An electrician takes this lid off to connect a motor, and it must seal to IP54 each time it goes back. Zero is its rim, at the centre, with height going outward.

The box beneath has a rim 111 mm square with 6 mm corners, and a 1 mm rubber gasket squeezed to 0.85. Its walls are 3 mm thick. Four M5 threads lie at (±48, ±48) in solid corners outside the gasket's opening, 11.5 mm deep. The screws are M5x40, with lock washers 10 mm across; head and washer are 4.1 mm high and must not stand out, where they could be knocked.

Wires inside loop up to 21 mm above the rim and should not be crushed. Dust, splashes and knocks; 10,000 a year.

Wire loops set the depth. With 31 mm inside they have about 10 mm to spare, and the lid can go on without tucking each one down.

It is a die-cast A380 shell, 34 mm high with 3 mm walls, drafted 1.5° outside and 2° inside. Pins in the die form the screw holes.

The four corners are sunk 5 mm, to a seat at 29 mm, so head and washer end 0.9 mm below the top. Sinking them alone would cut through the 3 mm roof, so the inside is filled down to 26 mm there and the wall stays 3 mm.

The screws run down through solid corners, outside the sealed room, so their holes need no seals. From the seat, a 40 mm screw reaches about 9.5 mm into the box, inside its 11.5 mm of thread. The holes taper from 7.2 mm at the rim to 5.5 mm under the head.

CAD program (CadQuery, mm):

```python
"""Terminal lid."""

import cadquery as cq

DRAFT = 1.5
BOX = 111
LID_H = 34
LID_SEAT = 29
BOX_WALL = 3
LID_SCREWS = [(a, b) for a in (-48, 48) for b in (-48, 48)]


def rounded(length, width, radius, points=((0, 0),)):
    """Rectangles with rounded corners, centred on the points."""
    return cq.Sketch().push(points).rect(length, width).reset().vertices().fillet(radius)


def room(length, width, screws, reach):
    """The inside of a box whose corners are filled for screws."""
    x = abs(screws[0][0]) - reach
    y = abs(screws[0][1]) - reach
    return (
        cq.Sketch()
        .rect(length, 2 * y)
        .rect(2 * x, width)
        .clean()
        .reset()
        .vertices(cq.selectors.BoxSelector((-x - 1, -y - 1, -1), (x + 1, y + 1, 1)))
        .fillet(reach)
        .reset()
        .vertices(">X or <X or >Y or <Y")
        .fillet(2)
    )


def tray(depth):
    """The shell of the lid, from the rim at z = 0 upward."""
    inside = (
        cq.Workplane("XY")
        .placeSketch(room(BOX - 2 * BOX_WALL, BOX - 2 * BOX_WALL, LID_SCREWS, 5))
        .extrude(depth - BOX_WALL, taper=2)
        .faces(">Z")
        .edges()
        .fillet(0.8)
    )
    return (
        cq.Workplane("XY")
        .placeSketch(rounded(BOX, BOX, 6))
        .extrude(depth, taper=DRAFT)
        .faces(">Z")
        .edges()
        .fillet(1.5)
        .cut(inside)
    )


def lid_holes():
    hole = cq.Solid.makeCone(3.6, 2.75, LID_SEAT)
    return cq.Workplane("XY").pushPoints(LID_SCREWS).eachpoint(lambda loc: hole.moved(loc))


pads = (
    cq.Workplane("XY", origin=(0, 0, LID_H - BOX_WALL))
    .placeSketch(rounded(16, 16, 5, [(a * 0.94, b * 0.94) for a, b in LID_SCREWS]))
    .extrude(-5, taper=5)
)

# rib on the outside of the -Y wall, which faces up on the motor
rib = (
    cq.Workplane("XY")
    .placeSketch(rounded(4.5, 7, 1.5, [(0, -BOX / 2 - 1)]))
    .extrude(LID_SEAT, taper=DRAFT)
)

# sunk corners
corners = (
    cq.Workplane("XY", origin=(0, 0, LID_H))
    .placeSketch(rounded(31, 31, 7, [(a, b) for a in (-BOX / 2, BOX / 2) for b in (-BOX / 2, BOX / 2)]))
    .extrude(LID_SEAT - LID_H, taper=3)
)

lid = tray(LID_H).union(pads).union(rib).cut(corners).cut(lid_holes())

result = lid
```
